An upright servo motor has to be joined to the top of a gearbox. Take the gearbox's top face as zero: it has a 64 mm pilot, 5 mm high, and four M6 threads, 15 mm deep, on a 56 mm square. A hollow input shaft ends at +31 mm; its 48 mm clamp collar lies between +11 and +31, with a screw 17 mm off the axis at +21 that a key must reach from the side. The motor has a 130 mm square flange, a 110 mm pilot up to 6 mm high, four M8 screws on a 145 mm circle and a shaft 65 mm long, of which 67 mm can be taken below a motor face at +45. Motor torque peaks at 20 N m. Build rate is 150 a year.

The motor's shaft is clamped rigidly in the gearbox, so the two pilots must be concentric. Both are turned in one chucking from 6061-T6 bar, and the top is then milled to 130 mm square.

At 45 mm high, the part puts the motor face where the shaft has room, and a 6 mm motor pilot still stays 8 mm above the hollow shaft. The motor's recess is 7 mm deep for the same pilot. The top plate is 13 mm thick and tapped M8.

Below it a round neck of 102 mm surrounds the collar. The M6 screws sit in deep counterbores inside the neck and grip 13 mm, so an M6 x 25 engages 12 mm of thread.

The key hole enters the round neck off centre, where a drill would wander. A 12 mm spot face, 6 mm deep under the crown, gives it a flat start: the neck falls away 5.5 mm at the far edge.

CAD program (CadQuery, mm):

```python
"""Motor flange."""

import cadquery as cq

CLEAR = {4: 4.8, 5: 5.5, 6: 6.6, 8: 9, 12: 13}
COUNTERBORE = {6: 11, 8: 14}
LEAD_IN = 0.5
BOX_IN = 85
BOX_PILOT = 64
COLLAR_W = 20
IN_COLLAR = (48, 6, 17)
IN_END = 116
MOTOR_SQUARE = 130
MOTOR_PILOT = 110
MOTOR_PCD = 145
MOTOR_CORNERS, MOTOR_PLATE, MOTOR_RECESS, MOTOR_NECK, MOTOR_FLANGE_H = 165, 13, 7, 102, 45
NECK_HOLES, NECK_GRIP, NECK_STEP, KEY_HOLE = 56, 13, (92, 16), 7.5
KEY_SPOT = (12, 6)  # the spot face of the key hole in the round neck: diameter, depth under the neck's crown


def turned(outline):
    """Revolves an outline of (diameter, z) about z."""
    points = [(d / 2, z) for d, z in outline]
    return cq.Workplane("XZ").polyline(points).close().revolve(360, (0, 0, 0), (0, 1, 0))


MOTOR_KEY_AT = (IN_COLLAR[2], MOTOR_NECK / 2, IN_END - COLLAR_W / 2 - BOX_IN)

h, c = MOTOR_FLANGE_H, LEAD_IN
flange = turned([
    (BOX_PILOT + 2 * c, 0), (MOTOR_NECK - 2 * c, 0), (MOTOR_NECK, c), (MOTOR_NECK, h - MOTOR_PLATE), (MOTOR_CORNERS, h - MOTOR_PLATE),
    (MOTOR_CORNERS, h), (MOTOR_PILOT + 2 * c, h), (MOTOR_PILOT, h - c), (MOTOR_PILOT, h - MOTOR_RECESS), (NECK_STEP[0], h - MOTOR_RECESS),
    (NECK_STEP[0], h - NECK_STEP[1]), (BOX_PILOT, h - NECK_STEP[1]), (BOX_PILOT, c),
])
flange = flange.intersect(cq.Workplane("XY").box(MOTOR_SQUARE, MOTOR_SQUARE, h, centered=(True, True, False)))

flange = (
    flange.copyWorkplane(cq.Workplane("XY", origin=(0, 0, h)))
    .polarArray(MOTOR_PCD / 2, 45, 360, 4)  # M8 for the motor
    .hole(8, MOTOR_PLATE)
    .rarray(NECK_HOLES, NECK_HOLES, 2, 2)
    .cboreHole(CLEAR[6], COUNTERBORE[6], h - NECK_GRIP, h)
)

flange = (
    flange.copyWorkplane(cq.Workplane("ZX", origin=MOTOR_KEY_AT))
    .pushPoints([(0, 0)])  # a key reaches the clamp screw
    .cboreHole(KEY_HOLE, *KEY_SPOT, MOTOR_NECK / 2)
)

result = flange
```
